Ten of these stand under each robot track, on concrete; that makes 1,200 a year. Each spreads one foot's load and ties the foot to the floor.

All positions are from the point where the foot's M16 levelling bolt presses down; x points away from the track.

- Two upright M16 studs, fixed in this part, stand at x = 0, 71 mm either side along the track.
- The foot above covers everything up to x = 28 mm and 110 mm either side. The site's two M16 anchors, with 30 mm washers, must be drilled and tightened from above with the foot in place.
- Load when the carriage hits its end buffers (estimate): 10,000 N down or 8,000 N up, and 2,500 N along the track.
- Pressure on the concrete: under 1 MPa.
- It may reach 100 mm out from the datum.

This is a flat part with four holes, so I cut it by laser from 16 mm S235 plate. The thickness gives the M16 studs one diameter of thread without welded nuts.

The anchors must clear the foot. Their 18 mm holes lie past its ends, at x = 20 mm and 135 mm either side, so a 30 mm washer starts at 120 mm, 10 mm outside the foot's edge. They are 270 mm apart, beyond the studs at 142 mm, which keeps a socket clear of the stud nuts.

The plate measures 312 x 115 mm, from x = −36 to 79 mm. The bolt presses 36 mm from the inner edge, so the peak pressure is 2 × 10,000 / (3 × 36 × 312) = 0.59 MPa. A lift of 8,000 N acts 20 mm inside the anchors, with 8,000 × 0.020 = 160 N m, and levers the outer edge, 59 mm beyond them, onto the concrete with 3 × 160,000 / (312 × 59²) = 0.44 MPa. The two anchors together pull about 12,100 N, which bends the plate at the studs with at most 6,050 × 0.064 = 387 N m, or 92 MPa. Anchors beside the foot, at x = 53 mm in a plate 255 mm long, would leave only 26 mm beyond them: the edge would press with 3 × 8,000 × 53 / (255 × 26²) = 7.4 MPa, over seven times the limit, and the anchors would together pull about 32,500 N. The corners have a 5 mm radius, as they lie where people walk, and tumbling takes the burr off the edges.

CAD program (build123d, mm):

```python
"""Floor plate. The origin lies on its underside, 16 mm below the point where the levelling bolt presses."""

import math
from collections import namedtuple
from build123d import *

Holes = namedtuple("Holes", "kind plane points d depth")
PITCH = {3: 0.5, 4: 0.7, 5: 0.8, 6: 1, 8: 1.25, 10: 1.5, 12: 1.75, 16: 2}
TAP_DRILL = {3: 2.5, 4: 3.3, 5: 4.2, 6: 5, 8: 6.8, 10: 8.5, 12: 10.2, 16: 14}
CLEAR = {3: 3.4, 4: 4.5, 5: 5.5, 6: 6.6, 8: 9, 10: 11, 12: 13.5, 16: 18}
LEAD_IN = 0.5
FACE_CORD = 1.5
GROOVE_W = 2


def grid(w, h, at=(0, 0)):
    return sorted({(at[0] + i * w / 2, at[1] + j * h / 2) for i in (-1, 1) for j in (-1, 1)})


def up(z):
    return Plane.XY.offset(z)


def cord(bore):
    """The thickness of a gland's O-ring."""
    return 1.5 if bore >= 100 else 1


def bevel(kind, bore):
    """The chamfer at a hole's mouth. That of a gland squeezes its O-ring by 18% and is filled to 80%."""
    return {"seat": LEAD_IN, "gland": 1.4 * cord(bore)}.get(kind, 0)


PLATE_T = 16
STUD_GAP = 142
FLOOR_X, FLOOR_L, ANCHOR_X, ANCHOR_GAP = (-36, 79), 312, 20, 270  # the anchors lie past the foot's ends, well inside the outer edge that a lift presses down
FLOOR_HOLES = [Holes("drill", up(PLATE_T), grid(0, ANCHOR_GAP, (ANCHOR_X, 0)), CLEAR[16], PLATE_T), Holes("nut", up(PLATE_T), grid(0, STUD_GAP), 16, PLATE_T)]


def corners(points):
    """A closed outline (x, y, radius) as its corners: where each rounding starts, its middle and where it ends."""
    out = []
    for before, point, after in zip(points[-1:] + points[:-1], points, points[1:] + points[:1]):
        p = Vector(*point[:2])
        a, b = (Vector(*before[:2]) - p).normalized(), (Vector(*after[:2]) - p).normalized()
        if len(point) > 2:
            half = math.acos(a.dot(b)) / 2
            out.append((p + a * (point[2] / math.tan(half)), p + (a + b).normalized() * (point[2] / math.sin(half) - point[2]), p + b * (point[2] / math.tan(half))))
        else:
            out.append((p, None, p))
    return out


def outline(points):
    """The face inside an outline (x, y, radius)."""
    bends, edges = corners(points), []
    for (start, middle, end), after in zip(bends, bends[1:] + bends[:1]):
        edges += [Edge.make_three_point_arc(start, middle, end)] if middle else []
        edges += [Edge.make_line(end, after[0])] if (after[0] - end).length > 1e-6 else []
    face = Face(Wire(edges))
    return face if face.normal_at().Z > 0 else -face


def box(x0, x1, y0, y1, *r):
    return [(x0, y0, *r), (x1, y0, *r), (x1, y1, *r), (x0, y1, *r)]


def slab(points, plane, amount, mode=Mode.ADD):
    extrude(plane * outline(points), amount, dir=plane.z_dir, mode=mode)


def pierce(holes):
    for kind, plane, points, d, depth in holes:
        if kind == "slot":
            a, b = (Vector(*p) for p in points)
            along = Plane(plane.from_local_coords(a), plane.from_local_coords(b) - plane.from_local_coords(a), plane.z_dir)
            slab(box(-d / 2, (b - a).length + d / 2, -d / 2, d / 2, d / 2), along, -depth, Mode.SUBTRACT)
            continue
        r, c = d / 2, bevel(kind, d)
        mouth = [(0, 0), (r + c, 0), (r, -c)] if c else [(0, 0), (r, 0)]
        floor = [(TAP_DRILL[d] / 2, -depth), (TAP_DRILL[d] / 2, -depth - 2 * PITCH[d]), (0, -depth - 2 * PITCH[d])] if kind == "tap" else [(0, -depth)]
        profile = box(*((d + FACE_CORD + s * GROOVE_W) / 2 for s in (-1, 1)), -depth, 0) if kind == "groove" else [*mouth, (r, -depth), *floor]
        tool = Solid.revolve(Plane.XZ * outline(profile), 360, Axis.Z)
        add([plane * Pos(x, y) * tool for x, y in points], mode=Mode.SUBTRACT)


FLOOR_EDGE = box(*FLOOR_X, -FLOOR_L / 2, FLOOR_L / 2, 5)
points = FLOOR_EDGE
thickness = PLATE_T
holes = FLOOR_HOLES
windows = ()
edge = 0

with BuildPart() as part:
    slab(points, Plane.XY, thickness)
    for window in windows:
        slab(window, Plane.XY, thickness, Mode.SUBTRACT)
    if edge:
        chamfer(part.faces().filter_by(Axis.Z).edges(), edge)
    pierce(holes)

result = part.part
```
